- Purpose: lengthen the grip of a wooden crank disc on a motor shaft, from behind, and stop two nuts from turning.
- Datum: shaft axis, and the disc's inner face.
- Shaft: acetal, 5.4 mm across, two flats 3.7 mm apart, running at least 3 mm behind the disc.
- The disc itself bears on 2.7 mm of the flats.
- Nuts on the disc's inner face: 5 mm across flats, 2 mm high, 6.7 mm from the axis, square to the shaft's flats.
- Screw heads: 4.2 mm across, 6.7 mm from the axis, along the flats.
- A fixed plate begins 3.1 mm behind the disc; it has a 12 mm hole round the shaft.
- Torque: 0.098 N m at worst, shared with the disc.
- 3,000 a year.

With only 2.7 mm of bearing, the flats' edges would press at 14 MPa under the full torque. Another 3 mm of sheet brings the length to 5.7 mm and the pressure to 3 × 98/(2 × 1.97² × 5.7) = 7 MPa, which I accept for MDF. It is laser-cut and glued to the disc.

The outline, 9 × 8.2 mm, fills the room between the neighbours. It ends 0.1 mm from the nuts' flats, so their corners can't pass, and 0.1 mm from the screw heads. The 2 mm corner radii keep it within a 10.6 mm circle, so it would clear the plate's hole even if the shaft floated inward.

That leaves walls of only 1.8 mm beside the hole. The flatted hole is therefore just 0.02 mm tight, a snug fit, and is tried on a shaft for each batch.

The model, in CadQuery:

```python
"""Crank collar. The crank's inner layer, which keeps both nuts from turning. With the crank disc it bears on 5.7 of the flats:
7 MPa at their edges if one leg alone stalls the motor, under 2 in walking"""

import cadquery as cq

SHEET = 3  # the pieces are cut free, without the bridges that keep them in the kit's sheet
SHAFT_D = 5.4
SHAFT_FLATS = 3.7
CRANK_COLLAR, CRANK_COLLAR_CORNER = (9, 8.2), 2  # fills the room between the disc screws' heads and between the nuts
CRANK_COLLAR_GRIP = 0.02  # its narrow walls bear only a snug fit; the crank disc grips the shaft


def shaft_seat(grip):
    """The hole that is pushed on the TT motor's shaft, 5.4 with two flats"""
    d, flats = SHAFT_D - grip, SHAFT_FLATS - grip
    section = cq.Workplane("XY").rect(d, flats).extrude(SHEET)
    return cq.Workplane("XY").circle(d / 2).extrude(SHEET).intersect(section)


result = (
    cq.Workplane("XY")
    .rect(*CRANK_COLLAR)
    .extrude(SHEET)
    .edges("|Z")
    .fillet(CRANK_COLLAR_CORNER)
    .cut(shaft_seat(CRANK_COLLAR_GRIP))
)
```
